Where a motor's power lead passes through its plastic outlet cover, something must seal it to IP65 and keep it from bending sharply over the edge.

- The lead is round, 7 mm thick. Its axis lies 4.6 mm above the cover's rim, where a flat gasket closes the cover from below.
- The cover's wall is 1.5 mm thick. Its slot is open at the bottom and 9 mm wide, with a round top about the lead's axis and sides that spread downward by 3.5°.
- The cover is lowered over the lead with this part already in place.
- Inside, a metal clamp on the lead begins 1.45 mm behind the wall. It takes all pull, push and twist.
- Outside, stay below the cover's top, 11 mm above its rim.
- Oil mist, water jets, a warm motor; 100,000 a year.

Sealing means filling the slot under pressure, so the part is NBR and oversize where it is gripped. The neck is 9.2 mm wide for the 9 mm slot, and the bore is 6.5 mm for the 7 mm lead. Each side shrinks from 1.35 to 1 mm, about a quarter.

The neck copies the slot's U and its 3.5° sides, so the cover wedges down over it. The underside is cut flat at the level of the rim and presses on the gasket, which closes the ring.

A lip behind the wall, 9.8 mm wide and 1 mm thick, keeps the bush from being drawn out. It fits ahead of the clamp with 0.3 mm to spare. Outside, a rounded dome of 12 mm reaches 4 mm along the lead and spreads its bend.

It is compression moulded, parted through the lead's axis, with a pin for the bore.

CAD program (build123d, mm):

```python
"""Lead bush: a dome outside the wall, a neck in its slot and a lip behind it.

Z is up from the cover's rim; +Y points out along the lead, and the wall's outer face is at Y = 10.
"""

import math
from build123d import *

SIDE = 60
CORE_DRAFT = 3
SHUT_OFF = 3.5
GASKET_GAP = 1
RUBBER_GRIP = 0.1
FERRULE_PLAY = 0.15
OUTLET_L = 20
OUTLET_WALL = 1.5
OUTLET_FOOT = SIDE / 2 + GASKET_GAP
POWER_Y = 35.6
DOME_D = 12
DOME_L = 4
BUSH_BORE, BUSH_SLOT, BUSH_LIP_D, BUSH_LIP = 6.5, 9, 9.8, 1  # between lead and slot the neck is squeezed by a quarter


def polar(radius, angle):
    return radius * math.cos(math.radians(angle)), radius * math.sin(math.radians(angle))


def lean(depth, angle=CORE_DRAFT):
    return depth * math.tan(math.radians(angle))


def bush_neck_section(y, width=BUSH_SLOT):
    """The U of the slot in the outlet's front wall, which the bush fills; its sides lean, as the mould shuts along them."""
    axis, (x, rise) = POWER_Y - OUTLET_FOOT, polar(width / 2, SHUT_OFF)
    with BuildSketch(Plane.XZ.offset(-y)) as section:
        with Locations((0, axis)):
            Circle(width / 2)
        Trapezoid(2 * (x + lean(axis + rise, SHUT_OFF)), axis + rise, 90 - SHUT_OFF, align=(Align.CENTER, Align.MIN))
    return section.sketch


front, axis = OUTLET_L / 2, POWER_Y - OUTLET_FOOT
inner = front - OUTLET_WALL - FERRULE_PLAY
with BuildPart() as bush:
    with BuildSketch(Plane.XY.offset(axis)) as dome:
        with Locations((0, front)):
            Rectangle(DOME_D / 2, DOME_L, align=(Align.MIN, Align.MIN))
        fillet(dome.vertices().group_by(Axis.X)[-1].sort_by(Axis.Y)[-1], DOME_L / 2 + 0.4)
        with Locations((0, inner)):
            Rectangle(BUSH_LIP_D / 2, BUSH_LIP, align=(Align.MIN, Align.MAX))
    revolve(axis=Axis((0, 0, axis), (0, 1, 0)))
    extrude(bush_neck_section(front, BUSH_SLOT + 2 * RUBBER_GRIP), front - inner)
    split(bisect_by=Plane.XY)
    with BuildSketch(Plane.XZ):
        with Locations((0, axis)):
            Circle(BUSH_BORE / 2)
    extrude(amount=-OUTLET_L, mode=Mode.SUBTRACT)

result = bush.part
```
